A small motor stands in the open neck of its gearbox and must be held down on its seat, also when a pupil drops or overturns the robot. Heights are from that seat.

- Motor: 18 g, 20 mm wide and 15 mm across its flats, 25 mm high. On top is a boss 10 mm across and 2 mm high that must stay free.
- Two solder tags leave one flat side 8.4 mm apart, at heights 21.5 to 23.1, and spread to 10.4 mm at their tips.
- Neck: 11 mm high, 17.4 mm across its flats. In the middle of each flat is a lug 3 mm wide with a downward step at height 5, 0.85 mm proud, that tapers off to height 8.
- A tube is shrunk over everything afterwards, so nothing may stand far out.
- Fitted by hand, without tools. 8,000 a year.

Something elastic can take up the tolerance of motor and neck and still pull, so this is a soft TPU moulding: a ring on top of the motor and two legs that hook under the lugs.

The lower edges of the hook windows lie at 5.6 mm, 0.6 above the lugs' steps. Over a leg of 19.4 mm that is a stretch of 3%. With a modulus of some 15 MPa and legs of 7.4 x 1 mm, of which the windows leave 4 mm of width over 3.3 mm of the length, the two pull with about 6 N, some 34 times the motor's weight; the real pull is to be tested.

That keeps the motor on its seat when the robot is overturned, but not in every drop: a fall of 0.7 m that stops within 5 mm pulls with 140 times the motor's weight, 25 N. The motor then lifts in the neck for a moment before the legs draw it back, so the strap alone misses this need. A tighter strap is no sure cure, as TPU slackens under a lasting pull. Instead the tube must be of the kind lined with hot-melt glue: it sticks to at least 300 mm² of the neck and as much of the motor, where 25 N is less than 0.1 MPa, and such glue holds several times that. A drop test, with this tube on, must show that the glue and the hooks hold.

The legs are 7.4 mm wide to pass between the solder tags, and 1 mm thick so that the tube lies smoothly over them. The windows, 3.4 mm wide, leave 2 mm of strap on either side of the lug. The ring is 14.6 mm across, with a 10.2 mm hole for the boss.

The model, in FreeCAD:

```python
"""Motor strap."""

import FreeCAD as App
import Part
from FreeCAD import Vector

CASE_W = 22.5
NECK_FLAT = 8.7
NECK_L = 11
MOTOR_PLAY = 0.1
HOOK_W = 3
HOOK_AT = 5
HOOK_L = 3
LEAD_IN = 0.3
CAN_R = 10
CAN_FLAT = 7.5
MOTOR_L = 25
CAP_BOSS_D = 10
STRAP_T, STRAP_W, STRAP_RING_D, STRAP_END = 1, 7.4, 14.6, 2
STRAP_STRETCH = 0.6  # the soft strap is this much short of its hooks, and pulls the motor onto its seat
STRAP_LEG = [(NECK_FLAT + 0.15, STRAP_END), (NECK_FLAT, NECK_L), (CAN_FLAT + 0.2, MOTOR_L)]  # inner face, from hook to bridge


def strap_outline(t):
    """The inside of the strap seen from the side, grown by t."""
    right = [(y + t, z + t * (z == MOTOR_L)) for y, z in STRAP_LEG]
    return right + [(-y, z) for y, z in right[::-1]]


def cross_edges(shape, z):
    """The edges at height z that run across the whole width."""
    return [e for e in shape.Edges
            if abs(e.CenterOfMass.z - z) < 0.01 and abs(e.BoundBox.XLength - 2 * CAN_R) < 0.01]


side = [Vector(-CAN_R, y, z) for y, z in strap_outline(STRAP_T) + strap_outline(0)[::-1]]
strap = Part.Face(Part.makePolygon(side + side[:1])).extrude(Vector(2 * CAN_R, 0, 0))
strap = strap.makeFillet(2 * STRAP_T, cross_edges(strap, MOTOR_L + STRAP_T))
strap = strap.makeFillet(STRAP_T, cross_edges(strap, MOTOR_L))

plan = Part.makeCylinder(STRAP_RING_D / 2, 2 * MOTOR_L)
plan = plan.fuse(Part.makeBox(STRAP_W, CASE_W, 2 * MOTOR_L, Vector(-STRAP_W / 2, -CASE_W / 2, 0))).removeSplitter()
plan = plan.cut(Part.makeCylinder(CAP_BOSS_D / 2 + MOTOR_PLAY, 2 * MOTOR_L))
strap = strap.common(plan)

window_w = HOOK_W + 4 * MOTOR_PLAY
strap = strap.cut(Part.makeBox(window_w, CASE_W, HOOK_L + LEAD_IN,
                               Vector(-window_w / 2, -CASE_W / 2, HOOK_AT + STRAP_STRETCH)))

result = strap.removeSplitter()
Part.show(result)
```
